- Seals the disc of a DN80 butterfly valve, and both pipe joints, against water at 16 bar and 100 °C from either side.
- Datum: middle of the valve. y runs along the pipe, z up the stem.
- Iron body: plain bore 96 mm across, ending in flat faces at y = ±55 mm, 138 mm across. Its stem holes are 20 mm above and 16 mm below.
- PN16 pipe flanges stand 114 mm apart. Either pipe may be taken off while the other stays under pressure.
- Disc: part of a sphere of 41 mm radius, turning 90° about z. Its hubs end in flats 25 mm across at z = ±39 mm.
- Stem: 17.95 mm where it enters above, 13.95 mm below.
- Life: 50,000 open-and-shut cycles.
- 3,000 a year.

One piece of rubber has to seal the disc, the stem and two flanges, and stay in place with a pipe missing. EPDM suits hot water. I mould and cure it inside the body, so the bond holds it when no flange does.

- **Seat:** 40 mm in radius and 28 mm long. The 41 mm disc squeezes 8 mm of rubber by 1 mm, or 12.5%.
- **Stem holes:** flats at z = ±38 mm meet the disc's hubs, again with 1 mm of squeeze. They lie square to the stem, so the squeeze stays the same as the disc turns. The holes are 17 and 13 mm, about 1 mm under the stem.
- **Lips:** 2 mm thick and 126 mm across, they fill the gap between body and pipe flanges. Three ridges on each stand 0.6 mm proud and are pressed first.
- **Bore:** it widens from 80 mm at the seat to about 88 mm near the ends, so the two core halves pull out.

The part in CadQuery (millimetres):

```python
"""Liner."""

import cadquery as cq

SIDES = (1, -1)

FACE_TO_FACE = 114  # EN 558 series 13
LINER_Y = FACE_TO_FACE / 2
RAISED_Y = LINER_Y - 2
BODY_BORE_R = 48
SEAT_R, SEAT_HALF, MOUTH_R, LIP_R, LINER_FLAT = 40, 14, 44, 63, 38
RIDGES, RIDGE_R, RIDGE_H = (51, 56, 61), 1.2, 0.6
STEM_GRIP = 1
STEM_D = 18
STEM_FOOT_D = 14


def both_ways(half):
    return [*half, *[(u, -v) for u, v in half[::-1]]]


liner = (
    cq.Workplane("XY")
    .polyline(both_ways([(SEAT_R, SEAT_HALF), (MOUTH_R, LINER_Y), (LIP_R, LINER_Y), (LIP_R, RAISED_Y), (BODY_BORE_R, RAISED_Y)]))
    .close()
    .revolve(360, (0, 0, 0), (0, 1, 0))
    .edges(cq.selectors.RadiusNthSelector(1))  # the two mouths
    .fillet(3)
)

ridges = (
    cq.Workplane("XY")
    .pushPoints([(r, s * (LINER_Y + RIDGE_H - RIDGE_R)) for s in SIDES for r in RIDGES])
    .circle(RIDGE_R)
    .revolve(360, (0, 0, 0), (0, 1, 0))
)

# flats under the disc's hubs
flat = (
    cq.Workplane("YZ")
    .polyline([
        (SEAT_HALF - 0.5, LINER_FLAT),
        (SEAT_HALF + 10, SEAT_R + 2),
        (-SEAT_HALF - 10, SEAT_R + 2),
        (-SEAT_HALF + 0.5, LINER_FLAT),
    ])
    .close()
    .extrude(18, both=True)
)

stem_hole = cq.Workplane("XY").circle((STEM_D - STEM_GRIP) / 2).extrude(LIP_R)
foot_hole = cq.Workplane("XY").circle((STEM_FOOT_D - STEM_GRIP) / 2).extrude(-LIP_R)

result = (
    liner
    .union(ridges)
    .union(flat)
    .union(flat.mirror("XY"))
    .cut(stem_hole)
    .cut(foot_hole)
)
```
